- Keeps two clamped hubs apart on a lifting shaft of a warehouse robot while their clamps are tightened.
- The shaft is a hexagon, 31.75 mm across flats.
- From the shaft's middle, one hub's face stands at 54.25 mm to one side and the other's at 112.25 mm to the opposite side.
- Both hubs are 56 mm across.
- Circlips close the row at its ends. The part takes no lifting load.
- It slides on from the shaft's end.
- Needed: 1,500 a year.

All this part has to do is hold a length, so it is a piece of tube, sawn and faced to 54.25 + 112.25 = 166.5 mm. Facing matters more than anything else here, because the hubs take their place along the shaft from its ends.

The hexagon measures 36.7 mm over its corners. Tube of 41.275 mm outside with a 2.1 mm wall has a bore of 37.1 mm: it slides over the corners with 0.4 mm to spare and centres itself on them, with no bush or step. Its outside stays well within the 56 mm hubs, so each end bears across its full wall.

Aluminium 6061 is strong enough, as only the push of assembly passes through it, and it needs no plating indoors.

CAD program (FreeCAD, mm):

```python
"""Rear spacer. It lies along z; z = 0 is its end at 54.25 mm from the shaft's middle."""

import FreeCAD as App
import Part
from FreeCAD import Vector

THICK = 15.5
ARM_X = 120
TIE_X = -62
SPACER_D = 41.275
SPACER_WALL = 2.1
LENGTH = ARM_X - TIE_X - THICK

tube = Part.makeCylinder(SPACER_D / 2, LENGTH)
bore = Part.makeCylinder(SPACER_D / 2 - SPACER_WALL, LENGTH)

result = tube.cut(bore)
Part.show(result)
```
